A window robot sprays with two ultrasonic mesh discs and has no pump. Something must bring the tank's water to both discs until the tank is nearly empty, while the robot hangs upright.

Take the lower disc's centre, on its tank side, as datum: y points up the window, z away from the glass. The second disc is at y = 17.6 mm. Each has a 7 mm mesh, behind a 9 mm hole in the tank's floor. The floor's inside is at z = 3 mm and the lid's underside at z = 23 mm. Inside, the tank runs from y = -7 to 54.5 mm at the lid; for draft, each end wall comes in by 0.2 mm toward the floor. The lid has a 6.4 mm filling hole at y = 7 mm, 5.5 mm to one side of the discs' line; keep it clear.

The part must stay in place when the robot is shaken or turned over, and must not press hard on the meshes. It sits in water with a little cleaner. 60,000 a year.

Felt draws water along by itself and touches a vibrating mesh softly, so one flat piece can do the whole job. It is cut from 5 mm sheet with a steel-rule die, which suits a plain outline without thin tongues.

Seen from the side it has four parts. Two feet, 6 mm wide, go down through the holes in the floor and rest on the meshes. A bar 5 mm high joins them along the floor. The bar runs on to y = -6.4 mm, 0.4 mm from the tank's lower wall, because the last water collects there when the robot hangs upright. Above the second foot a column, 6 mm wide, rises to the lid, which keeps the wick down when the robot is turned over.

The column starts at y = 14.6 mm, so it stands well beside the filling hole. Corners are rounded by 0.5 mm. How fast the felt feeds both discs has to be tried with the real cleaner.

The part in build123d (millimetres):

```python
"""Wick."""

from build123d import *

BASE_Z = 14
WALL = 2
FLOOR_Z = BASE_Z + WALL
TANK_Y = (-12.5, 52)
TANK_T = 1.5
TANK_RIM_Z = 41.2
OUTLETS = [(-48.5, -4), (-48.5, 13.6)]
DISC_T = 0.7
WASHER_SQUEEZED = 1.5
DISC_Z = FLOOR_Z + WASHER_SQUEEZED
TANK_Z = DISC_Z + DISC_T + WASHER_SQUEEZED
WICK_T = 5


def outline(corners, radius=0):
    with BuildSketch() as sketch:
        with BuildLine():
            Polyline(*[corner[:2] for corner in corners], close=True)
        make_face()
        for x, y, *rounding in corners:
            if rounding or radius:
                fillet(sketch.vertices().sort_by_distance((x, y, 0))[0], rounding[0] if rounding else radius)
    return sketch.sketch


def wick_plan():
    """A foot on each disc, a bar that reaches the water at the tank's lower end, and a head under the lid.

    Here x points up the window and y away from the glass; the lower disc's centre, on its tank side, is at x = -4, y = 18.2.
    The felt's thickness runs along z, with the discs' line at its middle.
    """
    floor, low, high = TANK_Z + TANK_T, TANK_Y[0] + TANK_T + 0.6, OUTLETS[1][1] + 3
    feet = [corner for _, y in OUTLETS for corner in ((y - 3, floor), (y - 3, DISC_Z + DISC_T), (y + 3, DISC_Z + DISC_T), (y + 3, floor))]
    return outline([(low, floor), *feet[:-1], (high, TANK_RIM_Z), (high - 6, TANK_RIM_Z), (high - 6, floor + 5), (low, floor + 5)], 0.5)


with BuildPart() as wick:
    extrude(wick_plan(), WICK_T)

result = wick.part
```
